A servo motor's ring magnet needs a carrier that joins it to the shaft and closes its magnetic circuit. Datum: the magnet's front face, positive toward the shaft's output end.

- Magnet: neodymium ring, 20.7 mm bore, 26 mm outside, from 0 to -15, with 0.3 mm chamfers. It is bonded with elastic epoxy of 100% elongation, cured at 120 °C, and hardly grows with heat. It needs a positive stop at its front while the epoxy cures; a jig centres it on the shaft's journals meanwhile.
- Shaft: seat of 10.03 mm, with a collar at +0.8 that sets the carrier's position. It is pressed on from the rear.
- A fixed bearing housing starts at +1.5.
- Torque 0.955 N m peak, speed up to 5,000 rpm, rotor temperature up to 90 °C.
- The magnet must run true to the shaft.
- 20,000 a year.

Steel is needed to carry the flux between poles, and a round part with two concentric seats is lathe work. Free-cutting 11SMnPb30 suits that. Bore and magnet seat are turned in one chucking, so they share an axis. That alone doesn't make the magnet run true: it has 0.1 mm of room all round for the epoxy, and could set that far off centre. The jig must hold it on the shaft's axis until the epoxy has cured.

The bore is 10 mm, which gives 0.03 mm of interference on the shaft. The outside is 20.5 mm and leaves a 0.1 mm bond line. Warming by 70 K, the steel grows by 20.5 × 12 ppm × 70 = 0.017 mm on the diameter, under a tenth of the bond's thickness on each side. Epoxy shut in so thin a gap hardly compresses, so a bond cured cold would pass that growth on to the brittle ring. Cured at 120 °C, above the rotor's 90 °C, the bond only ever sees the core shrink away from the ring: by 20.5 × 12 ppm × 100 = 0.025 mm at 20 °C. So the core never stretches the ring; it can only draw it inward, and the ring bears compression well.

The bond itself is the weak spot when cold. The core draws back by 0.012 mm on each side, 12% of the bond's thickness. The epoxy's 100% elongation is that of a free strip: in this gap it can't thin sideways, and resists stretching as it resists squeezing. To draw the ring (160,000 MPa, 2.65 mm thick) in with the core, it would have to pull with 0.012 / 11.7 × 160,000 × 2.65 / 10.35 = 42 MPa, more than so soft an epoxy holds, so it may tear in places. Peak torque shears the whole bond by only 93 N over 966 mm², about 0.1 MPa, so a small sound part would carry it. How much stays sound is open: before release, bonded rotors must be cycled between the coldest storage temperature and 90 °C, and must then hold several times the peak torque.

A rim 21.6 mm across and 0.8 mm thick fills the space up to the shaft's collar and stops the magnet. Past the magnet's chamfer it bears on only 0.15 mm, enough for a stop that carries no working load.

CAD program (OpenSCAD, mm):

```openscad
// Rotor core. The magnet stops on its rim, which begins at z = 0.

$fn = 96;

LEAD_IN = 0.3;
SHEETS = 30;
SHEET_T = 0.5;
STACK_L = SHEETS * SHEET_T;
CORE_D = 20.5;
CORE_BORE = 10;
CORE_RIM_D = 21.6;
CORE_RIM_T = 0.8;

module core() {
    bore = CORE_BORE / 2;
    r = CORE_D / 2;
    rim = CORE_RIM_D / 2;

    // A closed outline of (radius, z) points, to be revolved.
    rotate_extrude()
        polygon([
            [bore + LEAD_IN, CORE_RIM_T],
            [rim, CORE_RIM_T],
            [rim, 0],
            [r, 0],
            [r, LEAD_IN - STACK_L],
            [r - LEAD_IN, -STACK_L],
            [bore + LEAD_IN, -STACK_L],
            [bore, LEAD_IN - STACK_L],
            [bore, CORE_RIM_T - LEAD_IN]
        ]);
}

core();
```
